Main housing of a pluggable optical transceiver, 300,000 a year. Origin: cage stop, underside, centre line; x into cage; mm.
- In the cage: 13.55 ±0.25 by 8.55 ±0.15, to x 47.5; underside open 11.9 wide over the last 10.4.
- Two LC plugs, in bays 4.69 square, y ±3.125, z 4, catching at x -6.4.
- Two lens barrels behind them, pushed rearward: flange 4.0, x 2.5 to 3.35; neck 3.0, x 3.35 to 5.25; then 5.3 to x 9.4.
- Board: z 2.25 to 3.25, 3.0 holes at x 17.8 and 34; M1.6 thread-forming screws reach z 6.15.
- Heat pad, 5 square, x 25, top z 5.75.
- Lid below, 11.9 wide; its toes (1.1 wide, y ±4.35, x -8.7 to -7.3) rest at z -1.3.
- Handle, 0.8 wire: pivot x -6.2, z 0.2; crossbar parks at x -6.1, z 9.75.
- Slider: 7.3 wide, top z 0.55.
- Shielding band, 0.05 thick, x 0.15 to 7.8.
- Label, 32.3 x 9.8 x 0.1.

Bays, bosses, pivots and thin walls in one piece at 300,000 a year point to hot-chamber die casting in zinc, plated with nickel. The underside is open for the lid, so the inside draws straight down; one slide makes both bays.

The outside tapers from 13.6 to 13.3, within the cage's tolerance. The room is 12.1 wide below, which leaves walls of about 0.75. A 1.8 rib enters each barrel's neck and takes the plug's push. Two 2.9 spigots locate the board, and their 1.52 cored holes take the screws.

A pedestal brings the roof down to the heat pad and holds it in a 0.6 deep pocket. Under the nose, a 0.9 groove takes the handle's wire from below, and two eyes hold the lid's toes. Two pips on top stand 0.2 higher than the parked crossbar's underside, so the wire must spring over them. The label's recess is 0.15 deep, which keeps the label under the surface.

The part in CadQuery (millimetres):

```python
"""Body. Top, sides and nose in one casting, open underneath."""

import cadquery as cq
from math import radians, tan

LENGTH, WIDTH, HEIGHT = 47.5, 13.6, 8.55  # the draft leaves 13.3 at the top; plated and closed, it stays within 13.55 +-0.25
NOSE = 9
EDGE_R = 0.3
TAIL_CHAMFER = (3.5, 1.3)
OUTER_DRAFT, INNER_DRAFT, SLIDE_DRAFT = 1, 1.5, 0.4  # the bays guide their plugs, and have the least
ROOM_W, ROOF_Z, WALL, ROOT_R, SEAM, PLAY = 12.1, 7.7, 0.8, 0.3, 0.1, 0.1
OPEN_X, OPEN_W, OPEN_H = LENGTH - 10.4, 12.2, 5.5  # open underneath for the host's connector
RECESS_X, RECESS_L, RECESS_W, RECESS_R, RECESS_DEPTH = 11.3, 35.2, 11.2, 1.8, 0.15
PORT_PITCH, AXIS_Z, BAY = 6.25, 4, 4.69
PORTS = (PORT_PITCH / 2, -PORT_PITCH / 2)  # transmit, receive
CATCH_X, LIP_X, WINDOW_X, LEDGE_X = -6.4, -7.4, -3.2, -4.8
LATCH_SLOT, LIP_Z, LIP_BEVEL, CHANNEL_Z = 2.7, 7.1, 0.3, 7.5
LATCH_ROOM = 5.1  # over the axis, free for the plugs' latches where they rise out of their windows
CHEEK_Z, DIVIDER_Z, CHEEK_R = 7.8, 6.9, 1.2
MARK_X, MARK_L, MARK_W, MARK_DEPTH, MARK_ANGLE = -1.2, 2, 0.3, 0.15, 17
FLOOR_Z, FLOOR_X = AXIS_Z - BAY / 2, -0.85  # behind FLOOR_X the cover is the bays' floor
FLANGE_X = 2.5
NECK_D, NECK_X, NECK_L, RIB_T, BARREL_D, SADDLE_X, FLOAT = 3, 3.35, 1.8, 1.1, 5.3, 8, 0.05
BOARD_T = 1
BOARD_Z = 2.25
BOARD_TOP = BOARD_Z + BOARD_T
BOARD_GAP = 0.15
SCREWS = (17.8, 34)
BOSS_D = 4
SPIGOT_D = 2.9
PILOT_D, PILOT_DEPTH, PILOT_DRAFT = 1.52, 4.5, 0.5  # cored; the screws form their own threads
CHIP_X, CHIP, CHIP_H, PAD_T, PAD_SQUEEZE, PAD_SEAT, PEDESTAL = 25, 5, 0.9, 2, 0.4, 0.6, 6.8
PAD_Z = BOARD_TOP + CHIP_H + PAD_T - PAD_SQUEEZE
COLLAR_L = 7.8
COLLAR_R = 0.25
GROOVE_L, GROOVE_R, GROOVE, TIP_GROOVE = COLLAR_L + 0.1, COLLAR_R + 0.1, 0.15, 0.4
SEAM_SLOT = 0.45
HOOK = 0.55
FINGER_ROOT = 3.5
FINGER_CREST = 0.9
BAND_X = FINGER_ROOT + 0.2
DIMPLE_X, DIMPLE_Y, DIMPLE_D = 5.9, 5.3, 0.5
WIRE = 0.8
BEND_R = 1.2
PIVOT_X = -6.2
PIVOT_Z = 0.2
GRIP_D = 1.3
GRIP_Z = AXIS_Z + LATCH_ROOM + GRIP_D / 2
DETENT, PIP_Y, PIP_L, PIP_W, PIP_R = 0.2, 5.05, 0.7, 0.6, 0.2  # the shut bail's crossbar has sprung so far over two pips on the lips
JOURNAL_D = WIRE + PLAY
ARM_NOTCH_Y, ARM_NOTCH_H, ARM_NOTCH_CHAMFER, RELIEF_W = 5.75, 0.7, 0.5, 0.5
TRAY_W = 10.7
TRAY_H = 2
FLOOR_W = 11.2
WEB_X = -2.5
WEB_T = 0.75
TRACK_W = 7.6
TRACK_TOP = PIVOT_Z + JOURNAL_D / 2
EYE_X = -7.7
EYE_L = 1.1
EYE_W = 2.7
EYE_Y = 4.35
WINDOW_W = 1.4
TOE_Z = -1.3


def drafted(plan, z0, z1, draft):
    """A cast feature with that plan at z0, narrowing by its draft toward z1."""
    solid = plan.extrude(abs(z1 - z0), taper=draft)
    if z1 < z0:
        solid = solid.mirror("XY")
    return solid.translate((0, 0, z0))


def block(x0, x1, width, z0, z1, y=0, draft=INNER_DRAFT):
    plan = cq.Workplane("XY").center((x0 + x1) / 2, y).rect(x1 - x0, width)
    return drafted(plan, z0, z1, draft)


def boss(x, y, d, z0, z1, tie=0, draft=INNER_DRAFT):
    plan = cq.Workplane("XY").center(x, y)
    if tie:
        plan = (
            plan.moveTo(0, d / 2)
            .threePointArc((-d / 2, 0), (0, -d / 2))
            .lineTo(tie, -d / 2)
            .lineTo(tie, d / 2)
            .close()
        )
    else:
        plan = plan.circle(d / 2)
    return drafted(plan, z0, z1, draft)


def neck_corners(depth):
    """The shell's section, so deep under its skin."""
    low, high = [WIDTH / 2 - depth - z * tan(radians(OUTER_DRAFT)) for z in (depth, HEIGHT - depth)]
    return [(high, HEIGHT - depth), (low, depth), (-low, depth), (-high, HEIGHT - depth)]


def cut_collar_groove(shell):
    """The collar's groove round body and cover, deeper where the fingers' tips dip in."""
    for length, depth in ((GROOVE_L, GROOVE), (FINGER_CREST, TIP_GROOVE)):
        neck = (
            cq.Workplane("YZ")
            .polyline(neck_corners(depth))
            .close()
            .extrude(length)
            .edges("|X")
            .fillet(GROOVE_R)
        )
        ring = cq.Workplane("YZ").rect(2 * WIDTH, 3 * HEIGHT).extrude(length).cut(neck)
        shell = shell.cut(ring)
    return shell


def cut_seats(body):
    """Half-round seats for the barrels' necks and bodies."""
    for x, length, d in ((NECK_X, NECK_L, NECK_D), (SADDLE_X, RIB_T, BARREL_D)):
        seats = (
            cq.Workplane("YZ", origin=(x - 0.25, 0, 0))
            .pushPoints([(y, AXIS_Z) for y in PORTS])
            .circle((d + FLOAT) / 2)
            .extrude(length + 0.5)
        )
        body = body.cut(seats)
    return body


def make_shell():
    """The body's outside."""
    shell = block(-NOSE - 1, LENGTH, WIDTH, 0, HEIGHT, draft=OUTER_DRAFT).faces(">Z").edges().fillet(EDGE_R)
    side = (
        cq.Workplane("XZ")
        .moveTo(-NOSE, 0)
        .lineTo(LENGTH - TAIL_CHAMFER[0], 0)
        .lineTo(LENGTH, TAIL_CHAMFER[1])
        .lineTo(LENGTH, HEIGHT)
        .lineTo(LIP_X + LIP_BEVEL, HEIGHT)
        .lineTo(LIP_X, HEIGHT - LIP_BEVEL)
        .lineTo(LIP_X, CHEEK_Z)
        .lineTo(-NOSE + CHEEK_R, CHEEK_Z)
        .tangentArcPoint((-CHEEK_R, -CHEEK_R))
        .close()
        .extrude(WIDTH, both=True)
    )
    return cut_collar_groove(shell.intersect(side))


def make_bays():
    """The room of both LC plugs: frame, latch and the latch's ears."""
    mouth = BAY + 2 * NOSE * tan(radians(SLIDE_DRAFT))
    bottom = AXIS_Z - mouth / 2
    bays = cq.Workplane("XY")
    for width, top, end in ((mouth, bottom + mouth, NECK_X), (mouth, LIP_Z + 0.1, LEDGE_X), (LATCH_SLOT + 0.1, CHANNEL_Z, FLANGE_X)):
        bays = bays.union(
            cq.Workplane("YZ", origin=(-NOSE, 0, 0))
            .pushPoints([(y, (bottom + top) / 2) for y in PORTS])
            .rect(width, top - bottom)
            .extrude(NOSE + end, taper=SLIDE_DRAFT)
        )
    return bays


def make_room():
    """The body's room for board and optics, between what hangs from its roof."""
    across, seat = ROOM_W + 1, CHIP + 0.4
    room = block(NECK_X - 0.2, LENGTH - WALL, ROOM_W, 0, ROOF_Z)
    # Two shield walls, the barrels' saddle, and the thick roof under the collar's seam
    room = (
        room.cut(block(0, NECK_X + NECK_L, across, ROOF_Z, AXIS_Z))
        .cut(block(OPEN_X - RIB_T, OPEN_X, across, ROOF_Z, BOARD_TOP + BOARD_GAP))
        .cut(block(SADDLE_X - PLAY, SADDLE_X + RIB_T + PLAY, across, ROOF_Z, AXIS_Z))
        .cut(block(0, SADDLE_X + RIB_T / 2, across, ROOF_Z, ROOF_Z - WALL))
    )
    # Screw bosses, the rear one tied to its wall, with room for the thickest board; the thermal pad's pedestal and seat
    for x, tie in zip(SCREWS, (0, OPEN_X - RIB_T / 2 - SCREWS[1])):
        room = room.cut(boss(x, 0, BOSS_D, ROOF_Z, BOARD_TOP + PLAY, tie))
        room = room.cut(boss(x, 0, SPIGOT_D, BOARD_TOP + PLAY, BOARD_Z))
    room = room.cut(block(CHIP_X - PEDESTAL / 2, CHIP_X + PEDESTAL / 2, PEDESTAL, ROOF_Z, PAD_Z - PAD_SEAT))
    room = room.union(block(CHIP_X - seat / 2, CHIP_X + seat / 2, seat, PAD_Z - PAD_SEAT, PAD_Z))
    room = room.faces("|Z").faces(">Z or >Z[-2]").edges().fillet(ROOT_R)
    # Openings for the host's connector and for the cover's part of the bays' floor, with its two webs
    room = room.union(block(OPEN_X, LENGTH + 1, OPEN_W, 0, OPEN_H))
    room = room.union(block(FLOOR_X, NECK_X, FLOOR_W + 2 * SEAM, 0, FLOOR_Z + SEAM))
    for way in (1, -1):
        room = room.union(block(WEB_X - SEAM, 0, WEB_T + 2 * SEAM, 0, FLOOR_Z + SEAM, way * (FLOOR_W - WEB_T) / 2))
    return room


body = cut_seats(make_shell().cut(make_room()))

# Track for slider and crank, and the journals' groove
body = body.cut(block(-NOSE - 1, FLOOR_X + 0.2, TRACK_W, 0, TRACK_TOP))
body = body.cut(
    cq.Workplane("XZ")
    .center(PIVOT_X, 0)
    .slot2D(2 * TRACK_TOP, JOURNAL_D, 90)
    .extrude(WIDTH, both=True)
)

# LC bays, latch windows, the slots between the lips, and the port marks
body = body.cut(make_bays())
for y, way in zip(PORTS, (1, -1)):
    body = (
        body.cut(block(CATCH_X, WINDOW_X, BAY, HEIGHT, LIP_Z, y, OUTER_DRAFT))
        .cut(block(-NOSE - 1, LIP_X, BAY, HEIGHT, LIP_Z, y, OUTER_DRAFT))
        .cut(block(LIP_X - 1, CATCH_X + 1, LATCH_SLOT, HEIGHT, LIP_Z, y, OUTER_DRAFT))
    )
    mark = (
        cq.Workplane("XY", origin=(MARK_X, y, HEIGHT))
        .slot2D(MARK_L, MARK_W, way * MARK_ANGLE)
        .extrude(-MARK_DEPTH)
    )
    body = body.cut(mark)

# the divider's rounded front
body = body.cut(
    cq.Workplane("XZ")
    .moveTo(-NOSE, HEIGHT)
    .lineTo(LIP_X, HEIGHT)
    .lineTo(LIP_X, DIVIDER_Z)
    .lineTo(-NOSE + CHEEK_R, DIVIDER_Z)
    .tangentArcPoint((-CHEEK_R, -CHEEK_R))
    .close()
    .extrude(1, both=True)
)

# notches for the bail's lower arms
for way in (1, -1):
    notch = (
        cq.Workplane("XZ", origin=(0, way * ARM_NOTCH_Y, 0))
        .polyline([
            (-NOSE, 0),
            (PIVOT_X + 1, 0),
            (PIVOT_X + 1 - ARM_NOTCH_H, ARM_NOTCH_H),
            (-NOSE + ARM_NOTCH_CHAMFER, ARM_NOTCH_H),
            (-NOSE, ARM_NOTCH_H + ARM_NOTCH_CHAMFER),
        ])
        .close()
        .extrude(-way * 2)
    )
    body = body.cut(notch)

# Room for the arms' bends, the eyes for the cover's toes, and the detent's pips
for way in (1, -1):
    body = (
        body.cut(block(PIVOT_X - BEND_R, PIVOT_X + WIRE, RELIEF_W, 0, ARM_NOTCH_H, way * (TRAY_W + RELIEF_W) / 2))
        .union(block(EYE_X - EYE_L, EYE_X, EYE_W, TRACK_TOP, -TRAY_H, way * EYE_Y, OUTER_DRAFT))
        .cut(block(-NOSE, EYE_X + PLAY, WINDOW_W, 0, TOE_Z, way * EYE_Y, 0))
        .union(block(CATCH_X - PIP_L, CATCH_X, PIP_W, HEIGHT, GRIP_Z - WIRE / 2 + DETENT, way * PIP_Y))
    )
body = body.faces(">Z").edges("|Y").fillet(PIP_R)

# Label recess, and the collar's seam slot and pits
recess = (
    cq.Workplane("XY", origin=(RECESS_X + RECESS_L / 2, 0, HEIGHT))
    .rect(RECESS_L, RECESS_W)
    .extrude(-RECESS_DEPTH)
    .edges("|Z")
    .fillet(RECESS_R)
)
body = body.cut(recess)
body = body.cut(block(BAND_X - 0.1, GROOVE_L, SEAM_SLOT, HEIGHT, HEIGHT - GROOVE - HOOK - 0.05, draft=OUTER_DRAFT))
for y in (DIMPLE_Y, -DIMPLE_Y):
    body = body.cut(boss(DIMPLE_X, y, DIMPLE_D + 0.3, HEIGHT, HEIGHT - GROOVE - 0.1))
for x in SCREWS:
    body = body.cut(boss(x, 0, PILOT_D, BOARD_Z, BOARD_Z + PILOT_DEPTH, draft=PILOT_DRAFT))

result = body
```
